A friction clamp locks the tilt of a stool seat, and this shaft holds it together. Distances run inward from the outer face of a 3 mm housing wall with a reamed 10 mm hole. A spring with an 11.6 mm bore lies between 3 and 29 mm, a slide's web up to 31, slotted leaves and discs with 10 mm bores up to 48, and a spacer with a 10 mm bore, guided in the far wall, which lies between 57 and 60 mm, up to 61.5; an M8 lock nut, 9.2 mm high, then sets the stack. Outside the wall, a cam pushes on a loose 3 mm plate with a 6.2 mm hole, whose outer face must lie 15 mm from the wall, between slide legs 22 mm apart. The stack is squeezed with 620 N, and the leaves load the shaft sideways with up to 2,040 N before they slip. The nut must be settable from below, where both ends of the shaft can be reached. 3,000 a year.

The sideways load governs. Between the walls, 2,040 N at the middle of the leaves bends the shaft with about 25.8 N m, or 267 MPa on a 9.95 mm shank. Bright-drawn free-cutting steel 11SMnPb30, which yields at about 375 MPa, bears that, and it turns quickly from 16 mm bar.

The head is 16 mm across and 12 long. It bears on the wall, passes between the slide's legs, and puts the plate's face at 15 mm. A 6 mm spigot centres the plate. At 2.5 mm long it stays below the cam's running face.

The shank is plain for 57.5 mm, and the M8 thread begins inside the spacer, so the nut can still be tightened. The thinner, chamfered end pilots the shaft through discs and leaves. A 4 mm cross hole in the head takes a tommy bar, which holds the shaft while the nut is set. The finish is blackened.

CAD program (FreeCAD, mm):

```python
"""Clamp shaft."""

import FreeCAD as App
import Part
from FreeCAD import Vector

SHEET_T = 3
CHAMFER = 0.5
FIT = 0.05
THREAD_D = 8
THREAD_LEAD = 0.9
HOUSING_W = 60
SHAFT_D = 10
SHANK_L = 75
SHANK_THREAD = 15.5
HEAD_D = 16
SPIGOT_D = 6
TOMMY_D = 4
CAM_X = -61
CAM_REACH = 15
CAM_PLAY = 1
WEAR_X = CAM_X + CAM_REACH + CAM_PLAY
HEAD_L, SPIGOT_L, PLAIN_L = -HOUSING_W / 2 - WEAR_X - SHEET_T, SHEET_T - 0.5, SHANK_L - SHANK_THREAD - 2


def circles_at(shape, z):
    return [
        e for e in shape.Edges
        if isinstance(e.Curve, Part.Circle) and abs(e.Curve.Center.z - z) < 1e-6
    ]


head = Part.makeCylinder(HEAD_D / 2, HEAD_L, Vector(0, 0, -HEAD_L))
head = head.makeChamfer(CHAMFER, circles_at(head, -HEAD_L) + circles_at(head, 0))

spigot = Part.makeCylinder(SPIGOT_D / 2, SPIGOT_L, Vector(0, 0, -HEAD_L - SPIGOT_L))

plain = Part.makeCylinder((SHAFT_D - FIT) / 2, PLAIN_L)
plain = plain.makeChamfer((SHAFT_D - FIT - THREAD_D) / 2, circles_at(plain, PLAIN_L))

thread = Part.makeCylinder(THREAD_D / 2, SHANK_L - PLAIN_L, Vector(0, 0, PLAIN_L))
thread = thread.makeChamfer(THREAD_LEAD, circles_at(thread, SHANK_L))

shaft = head.multiFuse([spigot, plain, thread])

# a tommy bar holds it from below while the lock nut is set
tommy_centre = Vector(0, 0, -HEAD_L / 2)
for direction in (Vector(0, -1, 0), Vector(0, 1, 0)):
    shaft = shaft.cut(Part.makeCylinder(TOMMY_D / 2, HEAD_D, tommy_centre, direction))

result = shaft
Part.show(result)
```
